- Carries 630 A from a customer's M12 lug or bar end into one pole of a switch deck. Phases are 65 mm apart.
- Datum: axis of the case cover's 8.8 mm sleeve, which passes through the terminal; y outward, mm.
- Case: outer wall at y 6 to 10, its opening 45.2 wide at the terminal; a screen through the terminal's plane at x -22.3 to -16.2, y -13.6 to -10.4; a fixed key, 6.8x7.8, centred at x 14, y -40. The sleeve is thin plastic and must take no side load. Tightening a lug applies 40 N m.
- Two bridges, 14 wide and 7 thick, slide on from the left, one on each face, pressing with 30 N each. Their ends reach y -34. Open, their near edge is at x -21.5 and they stand 3.6 apart; the gap must be 8.
- Closed, they cover x -7.5 to 6.5. Arcing must stay off the surface that then carries current.
- Indoor cabinet air. 96,000 a year.

At 630 A the section comes first. Bar of 45 x 5 mm carries 630/225 = 2.8 A/mm² and leaves 20 mm of air between phases. The 36 mm tongue carries 3.5 A/mm². Beside the key slot only 25 x 5 mm remains, 5.0 A/mm² if it took everything; the bridges run alongside there and share the current, which the heating test must confirm.

Copper bar of full width is pierced and cropped, so the 45 mm width needs no cutting. The case's opening leaves only 0.1 mm a side, which the usual width tolerance of drawn bar, about ±0.2 mm, can use up; the bar must be ordered 45 +0/-0.2 mm wide. Silver plating keeps the sliding contact good.

The 7 x 8 mm slot fits the key with 0.1 mm of play a side, while the sleeve's hole is 9.4 mm. Key and case wall stop a twisting lug before the copper reaches the sleeve.

The tongue's edge is stepped. Its outer part stands 4 mm ahead and meets the bridges' ends first and leaves them last, so the arc burns there. Milled lead-ins at 10° start 1.1 mm deep, enough for bridges that stand 0.7 mm low on each face.

The part in build123d (millimetres):

```python
"""Terminal. Origin in the hole for the cover's spigot. The outer end takes a bar end or cable lug M12.
The constants give y from the pole's middle, 70 inward of the origin."""

import math
from build123d import *

SIDES = (1, -1)
DECK_TOP = 80
CORNER = 20  # notch in the case's corners; the spigot's axis lies half of this inside the case's end
FIXING_Y = DECK_TOP - CORNER / 2
TERMINAL_WIDE, TERMINAL_THICK, TERMINAL_TIP = 45, 5, 130
LUG_HOLE, LUG_EDGE = 13, 20  # bar end or cable lug M12
KEY_SLOT = (10.5, 17.5, 26, 34)
KEY_RADIUS = 1.5
SPIGOT_HOLE = 9.4  # the key and the outer wall stop the terminal before it meets the spigot
TONGUE_WIDE, TONGUE_TIP, SHOULDER = 36, 21, 60.5  # 180 mm2, about as beside the spigot and in a pair of bridges: 3.5 A/mm2
TONGUE_EDGE = TERMINAL_WIDE / 2 - TONGUE_WIDE
HORN, HORN_START = 4, 29  # the arcing horn stands so far ahead of the running contact, makes first and breaks last
LEAD_IN, LEAD_IN_ANGLE, LEAD_IN_LONG = 1.1, 10, 17
CUT = Mode.SUBTRACT
UPWARD = Plane(origin=(0, 0, 0), x_dir=(0, 0, 1), z_dir=(0, 1, 0))  # sketch in z and x, grow along y


def rise(sketch, start, end, draft=0, mode=Mode.ADD, plane=Plane.XY, blend=0):
    solid = extrude(sketch, abs(end - start), dir=(0, 0, 1), mode=Mode.PRIVATE)
    if draft:
        solid = solid.solid().draft(solid.faces().filter_by(Plane.XY, reverse=True), Plane.XY, draft)
    if blend:
        solid = solid.solid().fillet(blend, solid.edges().group_by(Axis.Z)[-1])
    add(plane.offset(start).location * (solid if end > start else solid.mirror(Plane.XY)), mode=mode)


def oblong(x0, x1, y0, y1, radius=0):
    with BuildSketch() as sketch:
        with Locations(((x0 + x1) / 2, (y0 + y1) / 2)):
            Rectangle(abs(x1 - x0), abs(y1 - y0))
        if radius:
            fillet(sketch.vertices(), radius)
    return sketch.sketch


def outline(corners, radius=0):
    """A polygon; a third number on a corner is its own radius."""
    with BuildSketch() as sketch:
        with BuildLine():
            Polyline([corner[:2] for corner in corners], close=True)
        make_face()
        for x, y, *own in corners:
            if size := own[0] if own else radius:
                fillet(sketch.vertices().sort_by_distance((x, y, 0))[0], size)
    return sketch.sketch


def terminal_plan():
    half, tip = TERMINAL_WIDE / 2, TERMINAL_TIP - FIXING_Y
    shoulder, tongue = SHOULDER - FIXING_Y, TONGUE_TIP - FIXING_Y
    with BuildSketch() as plan:
        horn = [(TONGUE_EDGE, HORN_START + HORN - FIXING_Y), (TONGUE_EDGE + HORN, HORN_START - FIXING_Y), (TONGUE_EDGE + HORN, tongue)]
        add(outline([(half, tongue), (half, tip), (-half, tip), (-half, shoulder), (TONGUE_EDGE, shoulder), *horn], 2.5))
        with Locations((0, tip - LUG_EDGE)):
            Circle(LUG_HOLE / 2, mode=CUT)
        Circle(SPIGOT_HOLE / 2, mode=CUT)
        add(Pos(0, -FIXING_Y) * oblong(*KEY_SLOT, KEY_RADIUS), mode=CUT)
    return plan.sketch


face, tongue = TERMINAL_THICK / 2, TONGUE_TIP - FIXING_Y
run = LEAD_IN / math.tan(math.radians(LEAD_IN_ANGLE))
with BuildPart() as terminal:
    rise(terminal_plan(), -face, face)
    for s in SIDES:  # lead-in for the bridges
        bevel = [(s * (face - LEAD_IN), TONGUE_EDGE), (s * face, TONGUE_EDGE + run), (s * face, TONGUE_EDGE)]
        rise(outline(bevel), tongue, tongue + LEAD_IN_LONG, mode=CUT, plane=UPWARD)

result = terminal.part
```
